We need the sensing conductor for the index finger of a carved wooden hand. Visitors tap the finger, and a touch chip at 3.3 V reads the change in capacitance through 3 to 5 mm of wood, from knuckle to nail.

It lies in a groove with a round bed, 6 mm wide, and is set in epoxy. The groove's centre line starts at the palm's pocket. From there (x to the fingertip, y to the thumb, z up, in mm) its corners are (0, 0, 0), (19, 6.5, 1), (44, 9, -7.5), (61, 12, -15), (74, 15, -24.5) and (91.5, 16.5, -42.5).

A 0.8 mm wire is soldered to the pocket end beforehand. The epoxy needs some room all round. There is no mechanical load. We make one a year.

The conductor has to follow five straight runs in space and take solder at one end. Soft copper rod does both, and can be bent for a single piece without a tool of its own.

At 5 mm the rod leaves 0.5 mm of epoxy all round in the 6 mm groove, and still shows a broad face to the finger above.

The bends have a centre-line radius of 8 mm. The sharpest corner turns 25 degrees, so the bend cuts inside it by 8 x (1/cos 12.5° - 1) = 0.2 mm, which the 0.5 mm takes up.

One unbroken rod, about 107 mm long, covers knuckle and nail with a single joint. That joint stays at the pocket end, in the open, where it can be inspected after bedding.

The model, in build123d:

```python
"""Index electrode."""

from build123d import *

WAYS = {
    "little": [(132, -18, 39.5), (143, -33, 34), (162.5, -44.5, 26), (177, -46, 21.5), (189, -44.5, 12.5), (201.5, -43.5, 4)],
    "ring": [(133, -10, 43), (158, -19.5, 35.5), (189, -19, 34.5), (204, -17.5, 26), (215.5, -15.5, 15.5), (227.5, -15, 6.5)],
    "middle": [(131, 3, 47), (147, 2, 47), (176, 5, 41), (197, 8, 35.5), (213.5, 9.5, 23), (231, 13, 5.5)],
    "index": [(128, 20, 47), (147, 26.5, 48), (172, 29, 39.5), (189, 32, 32), (202, 35, 22.5), (219.5, 36.5, 4.5)],
    "thumb": [(94, 19, 45), (100, 39, 44), (115, 52.5, 33.5), (133, 56, 23), (148, 61.5, 13), (156, 72, 5)],
}
ROD_D = 5
ROD_BEND = 8
name = "index"

with BuildPart() as rod:
    with BuildLine() as way:
        FilletPolyline(*[Vector(point) - WAYS[name][0] for point in WAYS[name]], radius=ROD_BEND)
    with BuildSketch(Plane(way.line @ 0, z_dir=way.line % 0)):
        Circle(ROD_D / 2)
    sweep()

result = rod.part
```
